- A 700 kg vehicle stands on four castors under a welded chassis, which is never quite flat. This part brings each castor to the right height so that all four bear.
- Castor plate: 110 x 140 mm, 6 mm thick, with four holes for M10 on 80 x 105 mm.
- Above it: a chassis plate 10 mm thick, tapped M10 right through.
- Bolts: M10 x 20, from below. The whole thread in the plate should be used.
- Height to make up: 1 to 3 mm, found on a level surface at assembly.
- Load: up to 3 kN per castor, and wet floors.
- 160 a year.

A packing plate with the castor plate's own outline, 110 x 140 mm with 10 mm corners, spreads the load over the whole face. Loose washers at the bolts would leave the castor plate hollow between them.

It is laser cut from DC01 sheet and zinc plated against wet floors. Four 11 mm holes on 80 x 105 mm let the bolts pass.

The nominal thickness is 2 mm, the middle of the range, and the fitter swaps it for 1 or 3 mm as the level surface shows. Even with 3 mm the bolt keeps 20 − 6 − 3 = 11 mm, enough to fill the 10 mm thread.

The model, in OpenSCAD:

```openscad
// Castor shim.

$fn = 96;

clearance = 11;  // M10

castor_holes = [80, 105];
castor_plate = [110, 140];
castor_shim = 2;  // chosen from 1 to 3 on a level plate, so that all four castors bear
corner = 10;

eps = 0.01;

module grid(size) {
    for (u = [-1, 1], v = [-1, 1])
        translate([u * size.x / 2, v * size.y / 2])
            children();
}

module plate(size, t, corner) {
    linear_extrude(t)
        offset(r = corner)
            square([size.x - 2 * corner, size.y - 2 * corner], center = true);
}

difference() {
    plate(castor_plate, castor_shim, corner);
    grid(castor_holes)
        translate([0, 0, -eps])
            cylinder(d = clearance, h = castor_shim + 2 * eps);
}
```
